The drone's hub is a sandwich: bottom plate, tube clamps, top plate. This job is the upper half of those clamps, two to an arm, 1,200 a year.

Take the axis of the arm, a 22 mm carbon tube, as datum. The lower half has M3 threads 30 mm apart across the tube. They begin 0.25 mm below the axis, and screws from above may reach at most 8 mm below it. The 2 mm top plate lies flat on your part, 14 mm above the axis. It is held there by two M3 x 6 button screws, 16 mm apart.

The technician must be able to lift the top plate without any arm coming loose. At full thrust the arm pushes up on the outer clamp with 124 N. The halves must close on the tube before they meet.

To keep the arms held while the top plate is off, the clamp needs its own screws, and their heads must not lift the plate. Two M3 x 16 cap screws go through 3.4 mm holes into the lower half. Their 3 mm heads sit in counterbores 6 mm wide and 3.5 mm deep. The screws end 5.5 mm below the tube's axis, inside the 8 mm allowed. At 124 N each carries 62 N from the arm.

Between them, 16 mm apart, are two M3 threads for the top plate. Its screws enter 4 mm and end about 1 mm short of the tube.

The piece is milled from 6061-T6 bar and anodised, 38 mm wide and 10 mm along the tube. Then it is stood on its split face to be drilled, counterbored and tapped. That face stops 0.25 mm above the axis, so the screws pinch the tube.

The model, in build123d:

```python
"""Arm clamp."""

from build123d import *

M3 = 3
M3_CLEAR = 3.4
ARM_D = 22
CLAMP_W, CLAMP_H, CLAMP_T, CLAMP_PITCH = 38, 14, 10, 30
CLAMP_SEAT, LID_PITCH = 10.5, 16  # sunk screws keep the arms set while the top plate is off
SPLIT = 0.25  # each half stops short of the tube's middle, so that the screws squeeze it; they take 0.5 N m and thread locker
COUNTERBORE = 6


def clamp_half(bore, width, height, thick, pitch, hole):
    """Half of a tube clamp: the tube runs along z, the flat back faces +y."""
    with BuildPart() as half:
        with BuildSketch() as outline:
            with Locations((0, SPLIT)):
                Rectangle(width, height - SPLIT, align=(Align.CENTER, Align.MIN))
            Circle(bore / 2, mode=Mode.SUBTRACT)
            fillet(outline.vertices(), 0.5)
        extrude(amount=thick / 2, both=True)
        with BuildSketch(Plane.XZ):
            with GridLocations(pitch, 0, 2, 1):
                Circle(hole / 2)
        extrude(amount=-height, mode=Mode.SUBTRACT)
    return half.part


with BuildPart() as clamp:
    add(clamp_half(ARM_D, CLAMP_W, CLAMP_H, CLAMP_T, CLAMP_PITCH, M3_CLEAR))
    for pitch, size, deep in ((CLAMP_PITCH, COUNTERBORE, CLAMP_H - CLAMP_SEAT), (LID_PITCH, M3, CLAMP_H)):
        with BuildSketch(Plane.XZ.offset(-CLAMP_H)):
            with GridLocations(pitch, 0, 2, 1):
                Circle(size / 2)
        extrude(amount=deep, mode=Mode.SUBTRACT)

result = clamp.part
```
